Sun on a thermal camera's housing spoils its readings, and low sun on the window blinds it. This shade goes over the left camera housing of an inspection robot, which is 105 wide and 124 high.

Measure from the middle of the housing, on the tilt axis. It runs from 132 behind to 130 ahead, where the window is, 44 across and centred 8 below the axis. Four M4 pillars stand 18 above its roof, at 24 to either side, 55 behind and 75 ahead. On the inboard side a mounting flange of 38 radius turns with the housing, from the housing's face to 8 beyond it; the outboard side is free. People lean on the shade with up to 150 N. It stands in wind and rain all year, and we make 100.

One folded sheet shades the housing, though not the window from low sun: 5052-H32, laser cut, bent and powder coated, white outside to throw off heat and black inside to keep glare from the window.

The top stands on the pillars, so 18 mm of air moves between shade and roof. Outboard, the sheet folds down to 20 mm below the axis, about 9 mm off the housing, and shades most of that flank. Inboard it stops 54 mm above the axis. Carried further down it would run into the mounting flange.

It is 290 mm long and reaches 38 mm ahead of the window as a visor. The outer wing's ends are raked by 14 mm.

The visor does not keep low sun off the window. The glass reaches down to 110 mm below it, so sun from ahead is kept off all of the glass only from 71° above the line of sight, and off none of it below 60°. For sun at 20° the visor would have to reach 300 mm ahead, too far for a sheet that people lean on. And no visor, however long, can hide a sun that stands in the camera's view without hiding the view too. So the shade does not meet this need, and the lead engineer has to choose: plan the robot's rounds so that this camera looks more than 90° away from a low sun, which then stands behind the window, or take its readings after dark.

With 150 N in the middle, 65 mm from either row of pillars, the sheet spans 80 mm between the folds: 150 x 80 / 4 = 3 N m on a strip about 80 long and 1.5 thick gives 100 MPa, half of yield. At the visor's tip, 93 mm ahead of the pillars, the folds have to carry it, which is still to be tested.

The model, in build123d:

```python
"""Left sunshield, from the middle of the housing on the tilt axis: x points outboard, y up and z ahead."""

from build123d import *

POD_H = 124
SHIELD, SHIELD_RISE, SHIELD_OUT, SHIELD_TOP, SHIELD_HEM, SHIELD_KNEE = 1.5, 18, 62, 40, -20, 50
SHIELD_REAR, SHIELD_FRONT, SHIELD_RAKE = -122, 168, 14
SHIELD_SPOTS = [(x, z) for x in (-24, 24) for z in (-55, 75)]
CLEAR = {2: 2.4, 3: 3.4, 4: 4.5, 5: 5.5, 6: 6.6, 8: 9}
SIDES = (-1, 1)  # right, left
UP = (0, 0, 1)
CUT = Mode.SUBTRACT


def facing(origin, out, x=None):
    """A place whose z points out of the face."""
    return Location(Plane(origin, x or ((0, 1, 0) if abs(out[0]) > 0.9 else (1, 0, 0) if abs(out[0]) < 1e-6 else UP), out))


def sunk(places, depth):
    return [place * Pos(0, 0, -depth) for place in places]


def outline(*points):
    """A polygon; a third number rounds that corner."""
    with BuildSketch() as sketch:
        Polygon(*[p[:2] for p in points], align=None)
        for x, y, radius in (p for p in points if len(p) > 2):
            fillet(sketch.vertices().sort_by_distance((x, y, 0))[0], radius)
    return sketch.sketch


def folded(middle, thick, radius=None):
    """The section of a bent sheet, from the corners of its middle line and the inside radius."""
    line = [Vector(*p) for p in middle]
    ways = [(b - a).normalized() for a, b in zip(line, line[1:])]
    faces = []
    for side in SIDES:
        points = []
        for k, p in enumerate(line):
            a, b = ways[max(k - 1, 0)], ways[min(k, len(ways) - 1)]
            q = p + Vector(-a.Y - b.Y, a.X + b.X) * (side * thick / 2 / (1 + a.dot(b)))
            inside = a.cross(b).Z * side > 0
            points.append((q.X, q.Y) if k in (0, len(ways)) else (q.X, q.Y, (radius or thick) + (0 if inside else thick)))
        faces += points[::-side]
    return outline(*faces)


def slab(sketch, z0, z1, mode=Mode.ADD, taper=0):
    """Extrudes a section (x, y) from z0 to z1."""
    extrude(Pos(0, 0, z0) * sketch, abs(z1 - z0), dir=(0, 0, z1 - z0), taper=taper, mode=mode)


def along(sketch, x0, x1, mode=Mode.ADD):
    """Extrudes a side view (y, z) from x0 to x1."""
    extrude(Plane.YZ.offset(x0) * sketch, abs(x1 - x0), dir=(x1 - x0, 0, 0), mode=mode)


def holes(places, diameter, depth):
    with Locations(*places):
        Cylinder(diameter / 2, depth, align=(Align.CENTER, Align.CENTER, Align.MAX), mode=CUT)


SHIELD_POSTS = [facing((x, POD_H / 2, z), (0, 1, 0)) for x, z in SHIELD_SPOTS]
side = 1

top, knee = POD_H / 2 + SHIELD_RISE + SHIELD / 2, SHIELD_KNEE
line = [(SHIELD_OUT, SHIELD_HEM), (SHIELD_OUT, knee), (SHIELD_TOP, top), (-SHIELD_TOP, top), (3 - SHIELD_OUT, knee + 4)]
with BuildPart() as part:
    slab(folded([(side * x, y) for x, y in line], SHIELD, 3), SHIELD_REAR, SHIELD_FRONT)
    for end, rake in ((SHIELD_FRONT, -SHIELD_RAKE), (SHIELD_REAR, SHIELD_RAKE)):
        along(outline((SHIELD_HEM, end), (knee - 5, end), (SHIELD_HEM, end + rake)), side * (SHIELD_OUT - 2), side * (SHIELD_OUT + 2), CUT)
    holes(sunk(SHIELD_POSTS, -SHIELD_RISE - SHIELD), CLEAR[4], SHIELD)

result = part.part
```
